This is the left wall of a tall, painted display cabinet with glass shelves and a hinged door. Positions are from the inner face's lower rear corner.

- Top and bottom boards, 18 mm thick, butt against the inner face, flush with its ends at 0 and 2,000 mm. Each end carries 8 mm dowels, 11.5 mm proud, 50, 135, 220 and 305 mm from the rear.
- A 9 mm back panel, 1,979 mm high, has its front face 19 mm from the rear and runs 7.5 mm past the inner face.
- The shut door's rear face is at 348 mm; 4 mm must stay free behind it.
- Hinge plates at heights 100, 1,000 and 1,900 mm: two 3.5 x 16 screws each, 32 mm apart vertically, 308.5 mm from the rear. Pull 74 N at the top one, weight 130 N each.
- Shelf pins, 5 mm thick and 8 mm long, at heights 390.5, 1,190.5 and 1,606.5 mm, 44 and 307 mm from the rear; movable 64 mm up or down; 50 N each.
- Shelf clamps, one 3.5 x 16 screw each, at 783 mm, same depths.
- 200 a year.

The door's rear face at 348 mm, less 4 mm of free room, makes the side 344 mm deep. I use 18 mm MDF, which stays flat over 2 m and takes paint well.

Everything that meets this board does so on its inner face, so the router cuts all holes and the groove in one set-up and the outside stays whole. The deepest holes are the screw pilots, 2.5 mm across and 14.5 mm deep, which leave 3.5 mm of board. Dowel holes are 12 mm deep and pin holes 10 mm. Each loose shelf gets three pin holes per row, 64 mm apart.

The back's groove is 9.5 mm wide and 8 mm deep, so the panel has a little room for glue. It stops 6.5 mm short of each end, behind the top and bottom boards, so it doesn't show on the end faces. Its corners have a 4 mm radius for the cutter, and the extra length keeps the square panel clear of them.

The outer face's edges are rounded by 1 mm so that the lacquer holds there.

The model, in FreeCAD:

```python
"""Left side. Origin: inner face, rear edge, mid-height, so 1,000 mm above the brief's corner. x points into the cabinet, y to the rear, z up."""

import FreeCAD as App
import Part
from FreeCAD import Vector

DEPTH = 370
HEIGHT = 2060
PLINTH_H = 60
BOARD, DOOR_T, EASE = 18, 22, 1  # board thicknesses
DOOR_GAP = 4  # room behind a shut door, to press it in
BOX_H = HEIGHT - PLINTH_H
BOX_D = DEPTH - DOOR_T - DOOR_GAP
MID = PLINTH_H + BOX_H / 2
DECK_Z = (BOX_H - BOARD) / 2  # middle of top and bottom, from mid-height
BACK_T, BACK_FACE, BACK_LAP = 9, 19, 7.5  # back, glued in a groove all round
BACK_H = BOX_H - 2 * BOARD + 2 * BACK_LAP
GROOVE_W, GROOVE_D, GROOVE_R = BACK_T + 0.5, 8, 4
GROOVE_Y, GROOVE_L = GROOVE_W / 2 - BACK_FACE, BACK_H + 2 * GROOVE_R
DOWEL_D = 8
DOWEL_IN_FACE = 11.5
FACE_BORE = DOWEL_IN_FACE + 0.5
BOX_DOWEL_Y = [-50 - 85 * i for i in range(4)]
PILOT, PILOT_DEEP = {3.5: 2.5, 4: 2.8}, 14.5  # pilot drill for each wood screw
DOOR_Y = DOOR_T - DEPTH
HINGE_Z = (-900, 0, 900)  # hinge plates, from mid-height
PLATE_BACK = 39.5
PLATE_SCREWS = 32
SHELF_T = 8
LOOSE_Z, FIXED_Z = (455, 1255, 1671), 839  # undersides, above the floor
SUPPORT_Y = (37 - BOX_D, -BACK_FACE - 25)
PIN_D = 5
PIN_BORE = 10
PIN_DROP = 4.5
PIN_STEPS = (-64, 0, 64)  # a spare hole over and under each pin
BOTH = (-1, 1)


def side_holes():
    """Rows of holes in the inner face: diameter, depth and (y, z) mouths."""
    screws = [(DOOR_Y + PLATE_BACK, z + s * PLATE_SCREWS / 2) for z in HINGE_Z for s in BOTH]
    screws += [(y, FIXED_Z + SHELF_T / 2 - MID) for y in SUPPORT_Y]
    return [(PILOT[3.5], PILOT_DEEP, screws),
            (PIN_D, PIN_BORE, [(y, z - PIN_DROP + step - MID) for y in SUPPORT_Y for z in LOOSE_Z for step in PIN_STEPS]),
            (DOWEL_D, FACE_BORE, [(y, s * DECK_Z) for s in BOTH for y in BOX_DOWEL_Y])]


hand = -1

side = Part.makeBox(BOARD, BOX_D, BOX_H, Vector((hand - 1) * BOARD / 2, -BOX_D, -BOX_H / 2))
outer = min(side.Faces, key=lambda f: f.CenterOfMass.x)
side = side.makeFillet(EASE, outer.Edges)

groove = Part.makeBox(
    GROOVE_D, GROOVE_W, GROOVE_L,
    Vector((hand - 1) * GROOVE_D / 2, GROOVE_Y - GROOVE_W / 2, -GROOVE_L / 2),
)
groove = groove.makeFillet(GROOVE_R, [e for e in groove.Edges if abs(e.Curve.Direction.x) > 0.5])
side = side.cut(groove)

for d, deep, mouths in side_holes():
    drills = [Part.makeCylinder(d / 2, deep, Vector(0, y, z), Vector(hand, 0, 0)) for y, z in mouths]
    side = side.cut(drills)

result = side
Part.show(result)
```
